Exhaust air from a deburring spindle's motor leaves the barrel sideways. This part gathers it and sends it forward through a silencer, and it also holds the front cuff of the rubber bellows. Stations run forward from the barrel shoulder on which the part seats.

- Barrel: M34 × 1 from 1.6 to 7, then 32.6 mm diameter to 17.5. Eight 4 mm exhaust ports at 10.5.
- Silencer: a bought sintered bronze ring, 41.03 × 32.9 × 2 mm, brittle. About 0.3 bar pushes it forward, and it must not come loose near a robot. It may be replaced together with this part.
- Bellows cuff: 43 mm bore, from 6.5 to 15, squeezed by a 7 mm clamp; it mustn't creep off forward.
- Room: 50 mm across, 20 mm long.
- Oily exhaust inside, chips outside. Fitted and removed with a hand tool.
- 500 a year.

The silencer needs a hold that can't shake out. The push on it is 0.03 N/mm² × 470 mm², about 14 N. I press it into a 41 mm seat against a step and roll the front rim over it. The finished lip is 0.5 mm thick and covers 0.5 mm of the ring all round. That needs a steel that bends without cracking, so it is 304, turned from tube with the rim left standing.

Behind the silencer, a 40 mm bore leaves a 3.7 mm gap around the barrel, where the air from the eight ports collects before it goes forward.

The outside is 43 mm for the cuff, with a 45.6 mm rim in front that stops it from creeping off. The rim slopes away to the front. The M34 × 1 thread takes the rear 7 mm, where the wall is thick enough for two blind holes, 3 mm wide and 2 mm deep. They lie behind the clamp, for a hook spanner.

CAD program (OpenSCAD, mm):

```openscad
/* Bellows collar. Its z runs rearward from its front face, so the barrel shoulder is at z = 17.2.

Names in _Z also count rearward, but from the face of the spindle's collet nut, 104.8 ahead of the collar.
*/

$fn = 96;
eps = 0.01;

BARREL_THREAD = [34, 1];  // for the bellows collar
COLLAR_Z = 104.8;
COLLAR_RIM_D = 45.6;
COLLAR_D = 43;
COLLAR_THREAD_Z = 115;
COLLAR_END_Z = 122;
COLLAR_HOLE = [3, 2];
COLLAR_HOLE_Z = 118.5;
LIP_T = 0.5;  // the collar's rim, rolled over the silencer, holds it against the exhaust
SILENCER_D = 41;  // loose-sintered, 42% voids: 0.3 bar at 8.3 l/s, which costs the motor 0.03 N m
SILENCER_Z = COLLAR_Z + LIP_T;
SILENCER_L = 2;
PLENUM_D = 40;
CUFF_Z = 107;

LIP_R = 0.3;
END_C = 1;
THREAD_FRONT_C = 0.2;
THREAD_END_C = 0.3;

function drill_point(d, angle = 140) = d / 2 / tan(angle / 2);

// A drilled hole from z = 0 toward -z, with the drill's point.
module blind_hole(d, depth, angle = 140) {
    rotate_extrude()
        polygon([
            [0, -depth - drill_point(d, angle)],
            [d / 2, -depth],
            [d / 2, eps],
            [0, eps]
        ]);
}

// Places children at radius r, with their z pointing outward.
module radial(turn, r, z) {
    rotate([0, 0, turn])
        translate([0, -r, z])
            rotate([90, 0, 0])
                children();
}

// The section that the collar is revolved from, with its chamfers and radius.
module half_section() {
    bore_r = BARREL_THREAD[0] / 2;
    translate([0, -COLLAR_Z])
        polygon([
            // outside
            [COLLAR_RIM_D / 2 - 1.2, COLLAR_Z],
            [COLLAR_RIM_D / 2, CUFF_Z - 0.5],
            [COLLAR_RIM_D / 2, CUFF_Z],
            [COLLAR_D / 2, CUFF_Z],
            [COLLAR_D / 2, COLLAR_END_Z - END_C],
            [COLLAR_D / 2 - END_C, COLLAR_END_Z],
            // inside
            [bore_r + THREAD_END_C, COLLAR_END_Z],
            [bore_r, COLLAR_END_Z - THREAD_END_C],
            [bore_r, COLLAR_THREAD_Z + THREAD_FRONT_C],
            [bore_r + THREAD_FRONT_C, COLLAR_THREAD_Z],
            [PLENUM_D / 2, COLLAR_THREAD_Z],
            [PLENUM_D / 2, SILENCER_Z + SILENCER_L],
            [SILENCER_D / 2, SILENCER_Z + SILENCER_L],
            [SILENCER_D / 2, SILENCER_Z],
            [PLENUM_D / 2, SILENCER_Z],
            for (a = [180:15:270])
                [PLENUM_D / 2 + LIP_R + LIP_R * cos(a), COLLAR_Z + LIP_R + LIP_R * sin(a)]
        ]);
}

difference() {
    rotate_extrude()
        half_section();
    for (turn = [90, 270])  // for a hook spanner
        radial(turn, COLLAR_D / 2, COLLAR_HOLE_Z - COLLAR_Z)
            blind_hole(COLLAR_HOLE[0], COLLAR_HOLE[1], 118);
}
```
